The bed of a roll forming machine is a welded frame of two steel I-beams. At the end that carries the shear, one plate joins the beams' top flanges.

Datum: inner face of the bed's end plate, bed's top, middle of the bed.

- The flanges are 12 mm thick, and their inner edges stand 300 mm apart.
- The end plate closes the bed at 0.
- The top must be flush with the flanges, because the shear is set up above it.
- Slugs from the shear fall through the bed from 225 mm onward. Keep that opening free.
- It goes in before the frame is painted.
- 40 a year.

This is a filler between two flanges, so the simplest blank does the job: a rectangle of S235, cut by laser, with no holes and no bends.

The 300 mm width meets both flange edges. The thickness is 12 mm, like the flanges, so top and underside are both flush and the seams join edges of equal height.

The plate runs 100 mm along the bed from the end plate. That gives each flange a 100 mm seam and still leaves 125 mm to where the slugs fall.

The part in CadQuery (millimetres):

```python
"""Head plate. y = 0 is the end plate's inner face; z = 0 is the plate's underside, 12 mm below the bed's top."""

import cadquery as cq

BED_W = 520
BEAM_W = 110
BEAM_FLANGE = 12
BED_GAP = BED_W - 2 * BEAM_W
HEAD_PLATE_L = 100

result = cq.Workplane("XY").box(
    BED_GAP, HEAD_PLATE_L, BEAM_FLANGE, centered=(True, False, False)
)
```
